This part carries the front bearing of a 100 W servo motor and bolts the motor to its machine. Datum: mounting face and shaft axis.

- Machine: 40 mm square pad, 30 H7 bore for a 2.5 mm high pilot, two M4 threads on a 46 mm circle at 135° and 315°. Cap screws with 7 mm heads enter from the motor's side.
- Shaft: 8 mm, passing through.
- Bearing: 22 × 7 mm, 1.2 to 8.2 mm behind the face, sliding on a wave washer ahead of it. It carries 98 N.
- Frame: starts 10 mm behind the face, bore 37 mm, sealed by a 35 × 1 mm O-ring. Outside, a 40 mm circle with square corners at 45° and 225°, and at 135° and 315° 7.3 mm flutes, 6.5 mm long from its front end, which let the M4 heads pass. Resin fills its bore from 13.3 mm back; a nose on it, 33.1 mm across, reaches forward to 9.7 mm.
- Two M3 tie screws on a 45 mm circle in those corners, 1 kN each, heads (5.5 × 3 mm) below the mounting face.

Dust and water jets outside (IP55). 20,000 a year.

At 20,000 a year, a die casting in A380 gives the square plate, round body and hollow in one shot; the fits and seating faces are then turned, from 0.4 mm of stock.

The plate is 5 mm thick. Behind it the body follows the frame's section, with 7.6 mm recesses that let the M4 heads in beside it. The tie screws sit in counterbores 3.5 mm deep, so their 3 mm heads end 0.5 mm below the face.

The bearing's seat is a hub with a 2.2 mm wall, standing free inside an annular hollow. That keeps the walls even for casting and leaves room for the resin; the hub ends at 9 mm, 0.7 mm short of it. The seat is H7, so the outer ring can slide.

A spigot of 36.97 mm, 3 mm long, centres the frame. Its groove is 0.8 mm deep, which squeezes the 1 mm O-ring by 20%. The shaft's hole is 8.5 mm, 0.25 mm clear all round.

CAD program (build123d, mm):

```python
"""Front flange. The mounting face is z = 0 and the motor lies toward -z; half sections take (radius, depth behind that face)."""

import math
from functools import cache
from build123d import *

SIDE = 40  # the section is a circle with two opposite square corners, which carry the tie screws
CORNER = 3
PLATE, PLATE_CORNER = 5, 2
FRAME_AT = 10
PILOT_D, PILOT_HIGH = 30, 2.5  # 30 h7, the standard pilot of a 40 mm servo flange
MOUNT_PCD, MOUNT_HOLE, MOUNT_ROOM = 46, 4.3, 7.6  # two M4 screws
MOUNT_ANGLES, TIE_ANGLES = (135, 315), (45, 225)
TIE_PCD = 45
TIE_SINK = 3.5
TIE_SINK_D = 6
WIDE_BORE = 37
SPIGOT = 3
SPIGOT_PLAY = 0.03
GROOVE_FROM = 0.7
GROOVE_WIDE = 1.4
GROOVE_DEEP = 0.8
LEAD_IN, EDGE_BREAK = 0.3, 0.3
STOCK = 0.4  # on the castings' machined faces
DRAFT = 1
CORE_DRAFT = 2
SHAFT_HOLE = 8.5
FLANGE_HUB_D, FLANGE_HUB_AT, FLANGE_FLOOR, FLANGE_ROOM_D = 26.4, 9, 3, 33.8
CLEARANCE = {2: 2.2, 2.5: 2.9, 3: 3.4}
FRONT_BEARING = (8, 12.5, 22, 7)
DOWN = (Align.CENTER, Align.CENTER, Align.MAX)


def tan(degrees):
    return math.tan(math.radians(degrees))


def polar(radius, angle):
    return radius * math.cos(math.radians(angle)), radius * math.sin(math.radians(angle))


def around(radius, angles):
    return [polar(radius, a) for a in angles]


def outline(points, plane=Plane.XY):
    """A polygon through (x, y[, corner radius])."""
    with BuildSketch() as flat:
        Polygon(*[p[:2] for p in points], align=None)
        for p in points:
            if len(p) > 2:
                fillet(flat.vertices().sort_by_distance((p[0], p[1], 0))[0], p[2])
    return plane * flat.sketch


def half_section(points):
    return outline([(p[0], -p[1], *p[2:]) for p in points], Plane.XZ)


def spun(points):
    with BuildPart() as solid:
        revolve(half_section(points), Axis.Z)
    return solid.part


def housing_section(side, depth=0):
    with BuildSketch() as flat:
        Circle(side / 2)
        with PolarLocations(0, 2):
            Rectangle(side / 2, side / 2, align=(Align.MIN, Align.MIN))
        fillet([v for v in flat.vertices() if abs(v.X * v.Y) > side], CORNER)
    return Plane.XY.offset(-depth) * flat.sketch


def spigot(bore, root, way, long=SPIGOT, play=SPIGOT_PLAY, deep=GROOVE_DEEP):
    """From its root to its tip, with the O-ring's groove."""
    r, floor = (bore - play) / 2, bore / 2 - deep
    steps = [(r, 0), (r, GROOVE_FROM), (floor, GROOVE_FROM), (floor, GROOVE_FROM + GROOVE_WIDE), (r, GROOVE_FROM + GROOVE_WIDE), (r, long - LEAD_IN), (r - LEAD_IN, long)]
    return [(radius, root + way * d) for radius, d in steps]


def cast_boss(d, root, high):
    """A pilot or spigot as cast, with its stock, draft and root radius."""
    way, r = math.copysign(1, high), d / 2 + STOCK
    foot, tip = root + way * STOCK, root + high + way * STOCK
    return spun([(0, root), (r + 0.8, root), (r + 0.8, foot), (r + abs(high) * tan(CORE_DRAFT), foot, 0.6), (r, tip), (0, tip)])


FLANGE_OUTSIDE = spigot(WIDE_BORE, FRAME_AT, 1)
FLANGE_BORE = [(FRONT_BEARING[2] / 2 + LEAD_IN, FLANGE_HUB_AT), (FRONT_BEARING[2] / 2, FLANGE_HUB_AT - LEAD_IN), (FRONT_BEARING[2] / 2, 0), (SHAFT_HOLE / 2, 0), (SHAFT_HOLE / 2, -PILOT_HIGH)]
FLANGE_PILOT = [(PILOT_D / 2 - LEAD_IN, -PILOT_HIGH), (PILOT_D / 2, LEAD_IN - PILOT_HIGH), (PILOT_D / 2, 0)]


@cache
def flange_casting():
    end, lean = FRAME_AT + SPIGOT + STOCK, tan(CORE_DRAFT)
    hub, room, bore, top = FLANGE_HUB_D / 2, FLANGE_ROOM_D / 2, FRONT_BEARING[2] / 2 - STOCK, FLANGE_HUB_AT + STOCK
    with BuildPart() as casting:
        with BuildSketch(Plane.XY.offset(-PLATE)):
            RectangleRounded(SIDE, SIDE, PLATE_CORNER)
        extrude(amount=PLATE + STOCK, taper=DRAFT)
        extrude(housing_section(SIDE - 0.1, PLATE), amount=PLATE - FRAME_AT - STOCK, taper=DRAFT)
        add(cast_boss(PILOT_D, 0, -PILOT_HIGH))
        add(cast_boss(WIDE_BORE, FRAME_AT, SPIGOT))
        revolve(half_section([(0, STOCK), (bore - (top - STOCK) * lean, STOCK, 0.8), (bore, top), (hub, top), (hub + (top - FLANGE_FLOOR) * lean, FLANGE_FLOOR, 0.8),
                              (room - (end - FLANGE_FLOOR) * lean, FLANGE_FLOOR, 0.8), (room, end), (0, end)]), Axis.Z, mode=Mode.SUBTRACT)
        with Locations(*[(x, y, -PLATE) for x, y in around(MOUNT_PCD / 2, MOUNT_ANGLES)]):  # room for the mounting screws' heads
            Cone(MOUNT_ROOM / 2 + 6 * lean, MOUNT_ROOM / 2, 6, align=DOWN, mode=Mode.SUBTRACT)
        with Locations(*around(TIE_PCD / 2, TIE_ANGLES)):  # cored leads for the tie screws
            add(spun([(0, -STOCK), (TIE_SINK_D / 2 - 0.2, -STOCK), (TIE_SINK_D / 2 - 0.4, TIE_SINK - STOCK), (1.5, TIE_SINK - STOCK), (1.35, PLATE), (1.55, FRAME_AT + STOCK), (0, FRAME_AT + STOCK)]), mode=Mode.SUBTRACT)
    return casting.part


end = FRAME_AT + SPIGOT
with BuildPart() as flange:
    add(flange_casting())
    revolve(half_section([(SIDE, FRAME_AT), *FLANGE_OUTSIDE, (FLANGE_HUB_D / 2 + 1, end), (FLANGE_HUB_D / 2 + 1, FLANGE_HUB_AT), *FLANGE_BORE, *FLANGE_PILOT,
                          (SIDE, 0), (SIDE, -PLATE), (0, -PLATE), (0, end + 1), (SIDE, end + 1)]), Axis.Z, mode=Mode.SUBTRACT)
    with Locations(*around(MOUNT_PCD / 2, MOUNT_ANGLES)):
        Hole(MOUNT_HOLE / 2)
    with Locations(*around(TIE_PCD / 2, TIE_ANGLES)):
        CounterBoreHole(CLEARANCE[3] / 2, TIE_SINK_D / 2, TIE_SINK)
    mounting_face = flange.faces().filter_by(Plane.XY).sort_by_distance((0, (PILOT_D + SIDE) / 4, 0))[0]
    chamfer([e for e in mounting_face.edges() if (e @ 0).length > PILOT_D / 2 + 1], EDGE_BREAK)

result = flange.part
```
